The drive-end bearing of a servo motor has to be held along its axis, so that the belt pulley keeps its place. This part clamps the bearing's outer ring against a shoulder in the end shield.

Positions are from the outer ring's rear face, on the shaft axis:
- outer ring Ø100, its flat face reaching in to Ø86;
- four bosses on the shield at radius 80, on the diagonals, their faces 3.3 mm forward of the datum;
- M6 screws come through the bosses from the front, their tips 7 mm behind the datum, and there is no room for heads at the rear;
- motor body bore Ø176;
- winding from 9.6 mm behind the datum;
- shaft collar Ø56 turns inside.

The clamping must survive the scatter of all lengths and stay above the 190 N of the bearing preload. Dry inside, 100 °C. 2,000 a year.

A stiff plate would either miss the ring or bend the shield when lengths scatter. This one has four arms that act as springs.

- It is laser-cut from 8 mm S355, then milled and tapped in one set-up and zinc plated.
- A Ø116 disc with an 88 mm bore covers the ring's face. The 14 mm wide arms reach the bosses, and their tips, at radius 87, clear the body's bore by 1 mm.
- A Ø100.1 recess, 3 mm deep, centres the plate on the ring. The bosses lie 3.3 mm forward, so the arms spring 0.3 mm when the screws are tight. I estimate 1 to 3.7 kN of clamping over all tolerances, still to be tested.
- The arms are tapped M6, so no screw head stands toward the winding. The plate ends 5 mm behind the datum, 4.6 mm short of the winding. The screws' tips stand 2 mm out of it, which leaves 2.6 mm.
- 20 mm fillets ease the arms' roots.

CAD program (build123d, mm):

```python
"""Bearing retainer. Z = 0 is its front face, 3 mm forward of the brief's datum, and Z runs to the rear."""

import math
from build123d import *

LEAD_IN = 0.5
RETAINER_SCREW_R = 80
FRONT_BEARING = (45, 100, 25)
RETAINER_T, RETAINER_D, RETAINER_BORE, RETAINER_ARM = 8, 116, 88, 14
RETAINER_PILOT_D, RETAINER_PILOT_L = FRONT_BEARING[1] + 0.1, 3  # centres it on the bearing's outer ring


def ring_of(r, count, first=0):
    return [polar(r, first + 360 / count * k) for k in range(count)]


RETAINER_SCREWS = ring_of(RETAINER_SCREW_R, 4, 45)


def corner_arc(before, corner, after):
    """Start, middle and end of the arc that rounds a corner (u, v, radius)."""
    point = Vector(corner[:2])
    a, b = (Vector(before[:2]) - point).normalized(), (Vector(after[:2]) - point).normalized()
    half = math.radians(a.get_angle(b)) / 2
    reach, rise = corner[2] / math.tan(half), corner[2] * (1 / math.sin(half) - 1)
    return point + a * reach, point + (a + b).normalized() * rise, point + b * reach


def edges_through(corners):
    """Lines (start, None, end) and arcs (start, middle, end) once round the corners."""
    turns = [corner_arc(corners[k - 1], c, corners[(k + 1) % len(corners)]) if len(c) == 3 else (Vector(c), None, Vector(c)) for k, c in enumerate(corners)]
    edges = []
    for turn, following in zip(turns, turns[1:] + turns[:1]):
        edges += [turn] * bool(turn[1]) + [(turn[2], None, following[0])]
    return edges


def outline(corners, plane=Plane.XY):
    """A face through corners (u, v) or (u, v, radius)."""
    with BuildSketch(plane) as sketch:
        with BuildLine():
            for start, middle, end in edges_through(corners):
                ThreePointArc(start, middle, end) if middle else Line(start, end)
        make_face()
    return sketch.sketch


def half_section(corners):
    """Half the section of a round piece: corners (r, z) or (r, z, radius)."""
    return outline(corners, Plane.XZ)


def circles(places, d, plane=Plane.XY):
    with BuildSketch(plane) as sketch:
        with Locations(*places):
            Circle(d / 2)
    return sketch.sketch


def retainer_outline():
    with BuildSketch() as sketch:
        Circle(RETAINER_D / 2)
        for angle in (45, 135):
            SlotCenterToCenter(2 * RETAINER_SCREW_R, RETAINER_ARM, rotation=angle)
        fillet([v for v in sketch.vertices() if abs(Vector(v).length - RETAINER_D / 2) < 0.01 and min(abs(v.X), abs(v.Y)) > 1], 20)
        Circle(RETAINER_BORE / 2, mode=Mode.SUBTRACT)
    return sketch.sketch


pilot = RETAINER_PILOT_D / 2
with BuildPart() as retainer:
    extrude(retainer_outline(), RETAINER_T)
    revolve(half_section([(0, 0), (pilot + LEAD_IN, 0), (pilot, LEAD_IN), (pilot, RETAINER_PILOT_L), (0, RETAINER_PILOT_L)]), Axis.Z, mode=Mode.SUBTRACT)
    extrude(circles(RETAINER_SCREWS, 6), RETAINER_T, mode=Mode.SUBTRACT)

result = retainer.part
```
